A table-top rig for a hopping leg turns about an upright 14 mm post, and this part stands that post on a base plate 60 mm square and 6 mm thick. On the plate's centre line the post ends in a flat shoulder with an M10 stud 16 mm long; the plate offers four M4 threads on a 32 mm circle, and its own countersunk screws, with heads 11.2 mm across on a 46 mm square, must stay reachable. The boom on the post can bend the joint with 3.2 N m in any direction, indoors and dry, and two are needed a year.

The joint must keep a slim post square to its plate, so the face under the post and the face on the plate should be cut true to one axis. That makes it a turned part, in stainless 303, passivated.

The disc is 45 mm across, which stays inside the plate's screw heads, and 7 mm thick. A neck 15 mm across and 10 mm high gives the post's shoulder a full seat. The M10 thread runs through all 17 mm, so the 16 mm stud ends 1 mm short of the plate and the shoulder bears first.

With the thread cut away, the neck has a section modulus of 266 mm³, so 3.2 N m gives 12 MPa.

Four 4.5 mm holes take the M4 screws. Their 8 mm counterbores are 4.2 mm deep, which sinks the 4 mm heads and leaves 2.8 mm beneath them.

CAD program (OpenSCAD, mm):

```openscad
// Post flange.

$fn = 96;

LEAD_IN = 0.3;
FLANGE_D = 45;
FLANGE_T = 7;
FLANGE_PCD = 32;
FLANGE_SEAT = 4.2;
NECK_D = 15;
NECK_H = 10;
STUD_D = 10;
SCREW_D = 4.5;
SCREW_HEAD_D = 8;
eps = 0.01;

// Disc with both rims chamfered.
module disc(d, t, chamfer) {
    rotate_extrude()
        polygon([
            [0, 0],
            [d / 2 - chamfer, 0],
            [d / 2, chamfer],
            [d / 2, t - chamfer],
            [d / 2 - chamfer, t],
            [0, t]
        ]);
}

// Through hole with a flat-bottomed seat for the screw head.
module flange_screw() {
    translate([0, 0, -eps])
        cylinder(d = SCREW_D, h = FLANGE_T + 2 * eps);
    translate([0, 0, FLANGE_T - FLANGE_SEAT])
        cylinder(d = SCREW_HEAD_D, h = FLANGE_SEAT + eps);
}

difference() {
    union() {
        disc(FLANGE_D, FLANGE_T, LEAD_IN);
        cylinder(d = NECK_D, h = FLANGE_T + NECK_H);
    }

    translate([0, 0, -eps])
        cylinder(d = STUD_D, h = FLANGE_T + NECK_H + 2 * eps);

    for (a = [0:90:270])
        rotate([0, 0, a])
            translate([FLANGE_PCD / 2, 0, 0])
                flange_screw();
}
```
